Thin plates swing inside a vacuum chamber on shafts: three shutters of 1 mm sheet, and one 3 mm arm with a baffle. Each plate has a 6.6 mm hole for its shaft. This part joins plate to shaft and holds it square.

- Shaft: 5.95 mm, with a flat 2 mm from its axis.
- It must be possible to loosen the joint from the side with a small key, shift it and tighten it again.
- Heaviest load: baffle and arm, 0.4 kg, centred about 125 mm from the shaft.
- Space: 19 mm from the shaft's axis to the nearest gun; 16 mm from the arm's upper face to a clip on the shaft.
- High vacuum, sputtered film, and blasting to clean it. No trapped air, no plating.

Make 160 a year, one design for all four places.

A 1 mm sheet with a loose hole can't stay square on a shaft, so the plate is welded to a short tube that can. The hub is 15 mm long, which just fits under the clip, and is reamed 6 mm. An M4 set screw presses the shaft against the far side of the bore and so takes up the 0.05 mm of play; the 0.5 N·m from the baffle then bears on the full length.

The screw bears on the shaft's flat, so it drives as well as clamps. Its hole is 11.5 mm from the plate, away from the weld's heat and easy to reach with a key.

With 12 mm outside, the wall is 3 mm, about four turns of thread. An M4 × 4 screw ends flush, so nothing catches on the gun beside it.

316 welds to the stainless plates and stands blasting without a coating. The bore is open at both ends and traps no air. The hub is turned from bar of finished diameter.

The model, in CadQuery:

```python
"""Blade hub."""

import cadquery as cq

SHAFT_D = 6
HUB_D = 12
HUB_LONG = 15
HUB_SCREW_Z = 11.5

hub = cq.Workplane("XY").circle(HUB_D / 2).circle(SHAFT_D / 2).extrude(HUB_LONG)
screw_hole = (
    cq.Workplane("YZ", origin=(0, 0, HUB_SCREW_Z)).circle(4 / 2).extrude(HUB_D)
)

result = hub.cut(screw_hole)
```
